- Job: the housing and backbone of a 1U rack power strip. It carries a row of plastic panels in its open front and a cap on each end.
- Datum: front face, mid-height. The caps stand 427 mm apart and are 44 mm square.
- Panels slide in from the ends. Their faces are 38 high and flush with the front. Flanges 40.4 across lie 1.45 to 3.05 behind it. Hooks 1.3 thick, 39.1 between centres, reach back to 4.45. Panel ribs are 33.6 high.
- Parts on the panels reach 32 back, within 16 of mid-height beyond a depth of 20.
- Each cap has four M3 thread-forming screws, entering up to 10.7: at depth 26.3, 18.5 above and below the middle, and at depth 40.3, 13 above and below.
- Cap lugs enter 2.5, with outer faces 40 apart.
- An M4 self-clinching earth stud sits in the rear wall, at mid-height, 17.5 from one end.
- Load: 60 N inward or 50 N outward at any outlet. Dry indoor air.
- 20,000 a year.

The same groove and screw positions are needed along the whole length or at both ends, so one extruded section in aluminium 6063-T6 gives them all. It is sawn to 427 mm, drilled once for the stud and anodised.

The section is 43.6 mm square, just inside the caps, with 1.5 mm walls. Each groove is 1.9 deep for the 1.6 flange, and the lip in front of it takes the outward pull. Behind the groove, an upstand 1.2 thick stands inside each panel hook. If a wall moves outward, the upstand meets the hook, so the panels tie the open channel together. Sliding parts get 0.3 of side play.

The screw ports have a 2.7 bore and are 4.9 across outside. A 1.4 slit opens each one, so the die needs no closed hollow. The screws form their own threads, which saves tapping eight holes. Three shallow flutes run along the top and bottom near the rear.

The part in CadQuery (millimetres):

```python
"""Body."""

import cadquery as cq

LENGTH = 443
BODY, BODY_CORNER, OPENING = 43.6, 1.2, 38.6
BODY_WALL, LIP, GROOVE = 1.5, 1.3, 1.9  # a groove lies behind each lip
HOOK, HOOK_DEPTH, UPSTAND = 1.3, 1.4, 1.2  # the panels hook behind an upstand and so tie the walls together
FLUTES, FLUTE_PITCH, FLUTE_D, FLUTE_DEPTH, FLUTE_MIDDLE = 3, 3.5, 2, 0.25, 15.5
PORT_BORE, PORT_D, PORT_SLIT, PORT_REACH = 2.7, 4.9, 1.4, 18.5  # for thread-forming screws M3
PORTS = [(4.5, PORT_REACH, 90), (4.5, -PORT_REACH, -90), (PORT_REACH, 13, 0), (PORT_REACH, -13, 0)]
STUD_X = 192
STUD_D = 4
CORD_CAP = 4
END_CAP = 12
SIDE_PLAY = 0.3
BODY_FROM, BODY_TO = -LENGTH / 2 + CORD_CAP, LENGTH / 2 - END_CAP
FLANGE_SPAN = BODY - 2 * (LIP + SIDE_PLAY)
HOOKS_APART = FLANGE_SPAN - HOOK


def bar(x, width, height):
    """A bar as long as the body, its section reaching rightward from x."""
    return (
        cq.Workplane("YZ", origin=(BODY_FROM, 0, 0))
        .center(x + width / 2, 0)
        .rect(width, height)
        .extrude(BODY_TO - BODY_FROM)
    )


def open_channel():
    """The open channel: x runs rearward from its middle, y upward."""
    inside, slot = BODY - 2 * BODY_WALL, HOOK + 2 * SIDE_PLAY
    length = BODY_TO - BODY_FROM
    behind_lip = -BODY / 2 + LIP
    section = cq.Workplane("YZ", origin=(BODY_FROM, 0, 0))

    hooks = (
        section.center(behind_lip + (GROOVE + HOOK_DEPTH) / 2, 0)
        .rarray(1, HOOKS_APART, 1, 2)
        .rect(GROOVE + HOOK_DEPTH, slot)
        .extrude(length)
    )
    channel = (
        bar(-BODY / 2, BODY, BODY).edges("|X").fillet(BODY_CORNER)
        .cut(bar(-inside / 2, inside, inside).edges("|X").fillet(0.2))
        .union(bar(behind_lip, GROOVE + HOOK_DEPTH + LIP, BODY - BODY_WALL))
        .cut(bar(behind_lip, GROOVE, BODY - 2 * LIP))
        .cut(bar(behind_lip, BODY / 2, HOOKS_APART - slot - 2 * UPSTAND))
        .cut(hooks)
        .cut(bar(-BODY / 2, LIP + GROOVE, OPENING))
    )

    r = PORT_D / 2
    for x, y, way in PORTS:
        port = section.transformed(offset=(x, y, 0), rotate=(0, 0, way))
        boss = (
            port.moveTo(0, r)
            .lineTo(r, r)
            .lineTo(r, -r)
            .lineTo(0, -r)
            .threePointArc((-r, 0), (0, r))
            .close()
            .extrude(length)
        )
        bore = port.circle(PORT_BORE / 2).extrude(length)
        slit = port.center(-PORT_D / 2, 0).rect(PORT_D, PORT_SLIT).extrude(length)
        channel = channel.union(boss).cut(bore).cut(slit)

    flutes = (
        section.center(FLUTE_MIDDLE, 0)
        .rarray(FLUTE_PITCH, BODY + FLUTE_D - 2 * FLUTE_DEPTH, FLUTES, 2)
        .circle(FLUTE_D / 2)
        .extrude(length)
    )
    return channel.cut(flutes)


stud_hole = (
    cq.Workplane("XZ", origin=(STUD_X, BODY / 2, 0))
    .circle(STUD_D / 2)
    .extrude(2 * BODY_WALL)
)

result = open_channel().cut(stud_hole)
```
